- Seals a small socket box against the flat underside of a robot's forearm tube.
- Datum: the box's centre.
- Box foot: 66 x 72 mm with 3 mm corners, 3 mm thick. It is hollow over 36 x 66 mm and drawn up by four M3 screws at ±28 and ±31 mm.
- When the screws are tight, the foot must stand 1 mm off the tube. Both faces are flat, with no stop between them.
- A lead comes through a 12 mm hole in the tube, at the centre.
- Rain, mud and hosing. The box comes off now and then, and the seal should stay behind.
- The tube's face is as drawn, neither ground nor milled.
- 12 a year.

An unmachined tube face and a thin 3 mm foot call for a soft seal that a few light screws can close. I use closed-cell sponge 1.5 mm thick. In the 1 mm gap it is squeezed by a third, enough to follow the tube's surface.

Sponge alone can't hold that gap: with plain 3.4 mm holes, tight screws would crush it well past a third, and it wouldn't spring back fully. So the four screw holes are 6.5 mm, each for a stainless steel spacer ring 3.2 x 6 x 1 mm that is stuck to the tube and stops the foot. That leaves 1.75 mm of sponge to the edge, and over 7 mm between hole and opening, where it seals.

The outline follows the foot. The opening is 36 x 64 mm, 2 mm shorter than the box's hollow, so each end has a 4 mm land under a wall of only 3 mm. The sides are 15 mm wide.

It is stuck to the tube, so it stays there when the box is taken off. Twelve a year don't pay for a punching die, so the laser cuts it from sheet.

The part in CadQuery (millimetres):

```python
"""Firing box gasket. The origin is the centre of the foot's face toward the tube; z points away from the tube, which is down on the robot."""

import cadquery as cq

BOTH = (-1, 1)

GASKET_T = 1.5
GASKET_GAP = 1
RING_HOLE = 6.5  # for the spacer ring at each screw, 3.2 x 6 and as thick as the gap, which stops the foot
FIRING_BOX = (66, 72, 24)
FIRING_SCREWS = [(x * 28, y * 31) for x in BOTH for y in BOTH]  # on a firing box

width, length, _ = FIRING_BOX

face = cq.Workplane("XY", origin=(0, 0, -GASKET_GAP))

opening = face.rect(36, length - 8).extrude(GASKET_T).edges("|Z").fillet(6)

# Of sponge, stuck on that face, and drawn as cut
sponge = (
    face.rect(width, length)
    .extrude(GASKET_T)
    .edges("|Z")
    .fillet(3)
    .cut(opening)
    .cut(face.pushPoints(FIRING_SCREWS).circle(RING_HOLE / 2).extrude(GASKET_T))
)

result = sponge
```
